Three of these gears run between a sun and a fixed ring in the second stage of a gearbox.

1. Sun: 24 teeth. Ring: 72 teeth, tips at 88 mm, roots at 93.1. Both are module 1.25, 20°, with 0.03 mm taken off each tooth. The planet's axis is 30 mm from theirs.
2. Play in each mesh: 0.05 to 0.12 mm along the pitch circle. Teeth may grow 0.01 mm if hardened.
3. It turns on a needle cage, 16 x 20 x 10, whose rollers run directly in the gear with 0.015 mm of play.
4. A pin head and a washer, both 24 mm across, guide its ends; they stand 10.15 mm apart.
5. Each mesh pushes with 360 N, 720 in an emergency stop, at 450 rpm on the pin, for 20,000 hours in grease.

The yearly need is 4,500.

The centre distance allows only 24 teeth, which makes the gear 32.5 mm across its tips. The bore is also a bearing race, so both bore and teeth need a hard surface. I choose 16MnCr5, turned from bar, hobbed and case-hardened, with bore and end faces ground afterwards.

The bore is 20.015 mm: a 16 mm pin, two 2 mm rollers and the play. That leaves 3.4 mm of metal under the tooth roots. The gear is 10 mm wide, so it has 0.15 mm of end play between head and washer.

Contact with the sun comes to 474 x √(360 / (10 x 30) x 2) = 730 MPa, comfortable for a hardened flank, so the flanks stay as hobbed. Each tooth is thinned by 0.07 mm, which with the mating gear's 0.03 makes 0.10 mm of play. Growth in hardening takes back up to 0.01 at the ring and 0.02 at the sun. Small chamfers on bore and tips lead the gear over its needles and into mesh.

CAD program (FreeCAD, mm):

```python
"""Middle planet."""

import math
import FreeCAD as App
import Part
from FreeCAD import Vector

RING_L = 98
EDGE = 0.5
SMALL_EDGE = 0.3
MODULE, PRESSURE_ANGLE = 1.25, 20
RING_TEETH = 72
SUN_TEETH = (18, 24, 24)
FACE_W = (10, 10, 20)  # planets of the first, second and third stage; this gear is the second
PLANET_THINNING = (0.09, 0.07, 0.04)
PIN_D = 16
NEEDLE_D = 2
NEEDLE_PLAY = 0.015
PLANET_TEETH = [(RING_TEETH - z) // 2 for z in SUN_TEETH]
PLANET_BORE = PIN_D + 2 * NEEDLE_D + NEEDLE_PLAY


def polar(radius, degrees):
    return Vector(radius * math.cos(math.radians(degrees)), radius * math.sin(math.radians(degrees)), 0)


def chamfered(corners):
    """(diameter, z) corners; a third number is the chamfer at that corner."""
    points = []
    for k, (d, z, *size) in enumerate(corners):
        if not size:
            points.append((d, z))
            continue
        for other in (corners[k - 1], corners[(k + 1) % len(corners)]):
            share = size[0] / math.hypot((other[0] - d) / 2, other[1] - z)
            points.append((d + (other[0] - d) * share, z + (other[1] - z) * share))
    return points


def half_section(corners):
    """The face that a turned piece is revolved from."""
    points = [Vector(d / 2, 0, z) for d, z in chamfered(corners)]
    return Part.Face(Part.makePolygon(points + points[:1]))


def tip_d(teeth):
    return MODULE * (teeth + 2)


def tooth_flank(teeth, foot_d, top_d, thinning, steps=5):
    """(radius, half the tooth's angle) up an involute flank."""
    alpha = math.radians(PRESSURE_ANGLE)
    base_d = MODULE * teeth * math.cos(alpha)
    half = (math.pi * MODULE / 2 - thinning) / (MODULE * teeth) + math.tan(alpha) - alpha
    diameters = [foot_d + (top_d - foot_d) * k / steps for k in range(steps + 1)]
    rolls = [math.acos(min(base_d / d, 1)) for d in diameters]
    return [(d / 2, math.degrees(half - math.tan(a) + a)) for d, a in zip(diameters, rolls)]


def spline(points):
    curve = Part.BSplineCurve()
    curve.interpolate(points)
    return curve.toShape()


def toothed(teeth, flank, root_d, crest_d, phase=0):
    """A wheel's outline: flanks joined by arcs through the roots and crests."""
    (foot_r, foot), (top_r, top), step = flank[0], flank[-1], 360 / teeth
    edges = []
    for a in (phase + k * step for k in range(teeth)):
        edges += [
            spline([polar(r, a - half) for r, half in flank]),
            Part.Arc(polar(top_r, a - top), polar(crest_d / 2, a), polar(top_r, a + top)).toShape(),
            spline([polar(r, a + half) for r, half in reversed(flank)]),
            Part.Arc(polar(foot_r, a + foot), polar(root_d / 2, a + step / 2), polar(foot_r, a + step - foot)).toShape(),
        ]
    return Part.Face(Part.Wire(edges))


def spur_outline(teeth, thinning):
    root_d = MODULE * (teeth - 2.5)
    return toothed(teeth, tooth_flank(teeth, root_d + 0.8 * MODULE, tip_d(teeth), thinning), root_d, tip_d(teeth))


def planet_blank(stage):
    """Stands 1 mm proud of the crests, its chamfers deeper by as much, so they leave EDGE on the teeth."""
    top, width = tip_d(PLANET_TEETH[stage]) + 2, FACE_W[stage]
    return [(PLANET_BORE, 0, SMALL_EDGE), (top, 0, EDGE + 1), (top, width, EDGE + 1), (PLANET_BORE, width, SMALL_EDGE)]


blank = planet_blank(1)
teeth = PLANET_TEETH[1]
thinning = PLANET_THINNING[1]

wheel = half_section(blank).revolve(Vector(0, 0, 0), Vector(0, 0, 1), 360)
wheel.rotate(Vector(0, 0, 0), Vector(0, 0, 1), 180 / teeth)  # the seam falls in a tooth gap

outline = spur_outline(teeth, thinning)
outline.translate(Vector(0, 0, -RING_L))
result = wheel.common(outline.extrude(Vector(0, 0, 2 * RING_L)))
Part.show(result)
```
